Behind the left chest window of a toy robot sits an infrared LED (940 nm) that looks for walls. The window must pass its beam and hide the inside.

Datum: the chest's centreline on its seam plane, level with the lower boss; x to the robot's left, y forward, z up.
- Opening, corners (x, z): (14.5, 19), (20.8, 14), (25, 7.2), (17.5, −1), (6.2, 9.2), (8, 15). The chest's outside there slopes from about 47 forward at the lowest corner to 34 at the highest. Between the windows, up to x 14.5, it has a recess that slopes in from about z 9 and lies about 31 forward from z 11.4 up.
- LED: 3 across, at x 19.8, z 7.3, its tip 29.2 forward. Its board's front face lies 24 forward, and its upper edge at z 11.
- Lower boss for a 2.3 screw: x 8.4, z 0, face 28.4 forward.
- Upper chest screw: x 23.5, z 16. Its boss ends 11.6 forward, and the chest back closes to 10 forward.

It goes in from behind and must stay in after drops from 850 mm. 100,000 a year.

Dark polycarbonate passes 940 nm, looks black and survives drops, so the window is one moulding in it. It is a cup with walls of about 1.4 mm, open behind, and the LED's tip stands inside.

The outline narrows toward the front by 1°, so the cup pushes in from behind and releases from the mould. It stands 0.6 mm proud of the chest's outside; toward the centreline its flank shows, up to about 11 mm out of the recess.

Only one side gets a screw of its own: a lug 1.6 thick on the lower boss. On the other side the cup's wall runs back about 17 mm as a stay and ends in an eye, also 1.6 thick. That fills the space between the upper boss and the chest back, so the chest's own screw clamps it. This saves a screw and a boss for each window.

The model, in CadQuery:

```python
"""Left window. A dark cup, clear to infrared, that is pushed through the chest from inside. A lug is screwed at one side; at the other the wall runs on as a stay, whose eye the chest's upper screw clamps. Here y points to the rear and z counts from the ground: the lower boss is at z = 102."""

import math
import cadquery as cq

THIN = 1.6  # small mouldings
RELIEF = 0.6  # raised panels
PLAY = 0.1  # a side, between mouldings
DRAFT = 1.0
CLEAR = 2.6
JOINT_Y = -10  # the rear wells of helmet and chest reach so far across the seam

CHEST_MID = 98
# height, half the width at the seam, depth from the seam, how full it is (2 is an ellipse)
CHEST_ROWS = [(56, 37.5, 42, 2.1), (63, 39, 44.5, 2.1), (72, 41.2, 47.5, 2.3), (80, 43, 50.3, 2.5), (90, 44.7, 51.3, 2.5),
              (101, 45.3, 49.3, 2.45), (112, 43.5, 43.3, 2.35), (121, 39.3, 35.7, 2.25), (127, 35.7, 29, 2.2), (136, 32, 17, 2.2)]
WINDOW_LINE = [(14.5, 121), (20.8, 116), (25, 109.2), (17.5, 101), (6.2, 111.2), (8, 117)]
WINDOW_SEAT_Y, WINDOW_SCREW, WINDOW_STAY, WINDOW_STAY_D = -28.4, (8.4, 102), (19.5, 118), 8.6
CHEST_SCREW = (23.5, 118)


def smooth(rows, count):
    """Rows at even steps, on curves through the given ones."""
    # height and width count twice, once for each end of the row
    steps = [math.dist(a[:2] + a[:3], b[:2] + b[:3]) for a, b in zip(rows, rows[1:])]
    rates = [[(v - u) / h for u, v in zip(a, b)] for a, b, h in zip(rows, rows[1:], steps)]
    slopes = [rates[0], *([(p * k + q * h) / (h + k) for p, q in zip(a, b)] for a, b, h, k in zip(rates, rates[1:], steps, steps[1:])), rates[-1]]
    out = []
    for i in range(count):
        s, k = i * sum(steps) / (count - 1), 0
        while k < len(steps) - 1 and s > steps[k]:
            s, k = s - steps[k], k + 1
        t, h = s / steps[k], steps[k]
        out.append([(1 + 2 * t) * (1 - t) ** 2 * a + t * (1 - t) ** 2 * h * p + t * t * (3 - 2 * t) * b + t * t * (t - 1) * h * q for a, b, p, q in zip(rows[k], rows[k + 1], slopes[k], slopes[k + 1])])
    return out


def section(row, taper, mid, across):
    """Points of one half section, from one step behind the seam round the nose and back. taper narrows it away from the seam, for draft."""
    z, half, depth, full = row
    points = []
    for k in range(-1, across + 2):
        c, s = math.cos(math.pi * k / across), math.sin(math.pi * k / across)
        q = (abs(c) ** full + abs(s) ** full) ** (-1 / full)
        narrow = 1 - taper * depth * s * q
        points.append(cq.Vector(half * c * q * narrow, -depth * s * q, mid + (z - mid) * narrow))
    return points


def bow(points):
    """A curve through the points of a half section, closed behind the seam."""
    return cq.Wire.assembleEdges([cq.Edge.makeSpline(points, parameters=list(range(len(points)))), cq.Edge.makeLine(points[-1], points[0])])


def lofted(grid, offset):
    """The solid through rows of points, moved outward by offset."""
    wires, last, edge = [], len(grid) - 1, len(grid[0]) - 1
    for i, row in enumerate(grid):
        moves = []
        before = row[0] - row[-1]
        for k in range(edge + 1):
            normal = (row[min(k + 1, edge)] - row[max(k - 1, 0)]).cross(grid[min(i + 1, last)][k] - grid[max(i - 1, 0)][k]).normalized()
            before = normal if normal.dot(before) > 0 else normal * -1
            moves.append(before * offset)
        if i in (0, last):  # the ends stay flat
            flat = (row[-1] - row[0]).cross(row[edge // 2] - row[0]).normalized()
            mean = sum(m.dot(flat) for m in moves) / len(moves)
            moves = [m + flat * (mean - m.dot(flat)) for m in moves]
        wires.append(bow([p + m for p, m in zip(row, moves)]))
    return cq.Solid.makeLoft(wires)


def chest_skin(offset, taper=0.0007, count=16, across=16):
    """The front half of the chest, offset from its outside."""
    return cq.Workplane(obj=lofted([section(r, taper, CHEST_MID, across) for r in smooth(CHEST_ROWS, count)], offset))


def window_prism(offset):
    """The window's outline, which narrows toward the front by the draft."""
    slope = math.tan(math.radians(DRAFT))
    offset += (JOINT_Y - WINDOW_SEAT_Y - THIN) * slope
    length = JOINT_Y + 52
    line = cq.Wire.makePolygon([cq.Vector(x, JOINT_Y, z) for x, z in WINDOW_LINE], close=True)
    outline = line.offset2D(offset, "intersection")[0]
    outline = outline.fillet2D(max(1 + offset, 0.4), outline.Vertices())
    front = outline.offset2D(-length * slope, "intersection")[0].translate(cq.Vector(0, -length, 0))
    return cq.Workplane(obj=cq.Solid.makeLoft([outline, front]))


def window_body(offset):
    return chest_skin(RELIEF + offset).intersect(window_prism(offset - PLAY / 2))


def window_eye(length):
    """The outline of the stay's eye, drawn forward from the joint of the chest's upper screw."""
    return (
        cq.Workplane("XZ", origin=(0, JOINT_Y, 0))
        .moveTo(*WINDOW_STAY).circle(WINDOW_STAY_D / 2).extrude(length)
        .moveTo(*CHEST_SCREW).circle(2.8).extrude(length)
    )


back = WINDOW_SEAT_Y + THIN
behind = cq.Workplane("XY").box(40, -back, 40, centered=False).translate((0, back, 90))
window = window_body(0).cut(behind.cut(window_eye(-back))).union(window_eye(THIN))

# the lug runs from its screw to the middle of the lower edge
root = [(a + b) / 2 for a, b in zip(WINDOW_LINE[3], WINDOW_LINE[4])]
dx, dz = root[0] + 1 - WINDOW_SCREW[0], root[1] + 1 - WINDOW_SCREW[1]
lug = (
    cq.Workplane(cq.Plane(origin=(WINDOW_SCREW[0], WINDOW_SEAT_Y, WINDOW_SCREW[1]), xDir=(dx, 0, dz), normal=(0, 1, 0)))
    .rect(math.hypot(dx, dz), 6, centered=(False, True)).extrude(THIN)
    .moveTo(0, 0).circle(3.2).extrude(THIN)
)
window = window.union(lug).cut(window_body(-1.4))

for (x, z), y in ((WINDOW_SCREW, back), (CHEST_SCREW, JOINT_Y)):
    window = window.cut(cq.Workplane("XZ", origin=(x, y, z)).circle(CLEAR / 2).extrude(THIN))

result = window
```
